A small pneumatic cylinder needs its lower end closed, and the same part stops the piston. Heights are from the cylinder's base.

- The bore is 25 mm; below z = 3.8 it opens to 26 mm, with a 30° ramp between.
- A circlip holds the part from below; its upper face is at z = 2.7.
- The piston's flat underside must stop at z = 10.
- A locknut with a 14.2 mm flange and the rod's end hang below the piston, down to z = 6.4 on the axis.
- Air enters through a 2 mm passage in the bore wall at z = 8 and must lift the piston from rest.
- An O-ring 22 × 1.5 seals the joint.
- Loads: 0.7 MPa outward (344 N), or 289 N from the piston, 60 times a minute.
- 6,000 a year.

Everything here is round except the way in for the air, so the cap is turned from 6061-T6 bar, slotted and anodised.

A 25.9 mm flange rests on the circlip and a 24.9 mm plug fills the bore. The O-ring's groove is 22.6 mm across, which squeezes the 1.5 mm cord by 20%.

Above the plug the cap narrows to 21 mm, so air from the passage can run round it. With the piston down, that air would press only on the ring outside 21 mm, less than a third of the bore. A slot 3 mm wide and 1 mm deep across the rim lets it under the whole piston.

A hollow of 16 mm takes the nut and leaves 1.2 mm below the rod's end. The 2.5 mm floor sees about 9 MPa. The rim meets the piston at about 3 MPa.

The model, in OpenSCAD:

```openscad
// Rear cap. Its underside is at z = 0, which is z = 2.7 from the cylinder's base.

$fn = 96;
eps = 0.01;

EDGE = 0.3;  // broken edges
BORE = 25;
RECESS_D = 26;
CAP_H = 7.3;
CAP_FLANGE = 1;
CAP_PLAY = 0.1;
FLANGE_D = RECESS_D - CAP_PLAY;
PLUG_D = BORE - CAP_PLAY;
CAP_GROOVE_D = 22.6;
CAP_GROOVE_Z = 1.9;
RING_GROOVE_W = 2;
CAP_LAND = 0.8;
CAP_STOP_D = 21;
CAP_FLOOR = 2.5;
CAP_VENT_W = 3;
CAP_VENT_DEEP = 1;
NUT_ROOM = 16;  // the hollow for the locknut

// Half of a round piece, from its [diameter, z] corners.
module half_section(corners) {
    polygon([for (c = corners) [c[0] / 2, c[1]]]);
}

land_z = CAP_GROOVE_Z + RING_GROOVE_W + CAP_LAND;

difference() {
    rotate_extrude()
        difference() {
            half_section([
                [0, 0],
                [FLANGE_D - 2 * EDGE, 0],
                [FLANGE_D, EDGE],
                [FLANGE_D, CAP_FLANGE],
                [PLUG_D, CAP_FLANGE + (FLANGE_D - PLUG_D) / 2],
                [PLUG_D, land_z - EDGE],
                [PLUG_D - 2 * EDGE, land_z],
                [CAP_STOP_D, land_z],
                [CAP_STOP_D, CAP_H - EDGE],
                [CAP_STOP_D - 2 * EDGE, CAP_H],
                [NUT_ROOM + 2 * EDGE, CAP_H],
                [NUT_ROOM, CAP_H - EDGE],
                [NUT_ROOM, CAP_FLOOR],
                [0, CAP_FLOOR]
            ]);
            // the O-ring's groove
            translate([CAP_GROOVE_D / 2, CAP_GROOVE_Z])
                square([BORE, RING_GROOVE_W]);
        }
    // lets the air under the whole piston when it rests on the cap
    translate([-BORE / 2, -CAP_VENT_W / 2, CAP_H - CAP_VENT_DEEP])
        cube([BORE, CAP_VENT_W, CAP_VENT_DEEP + eps]);
}
```
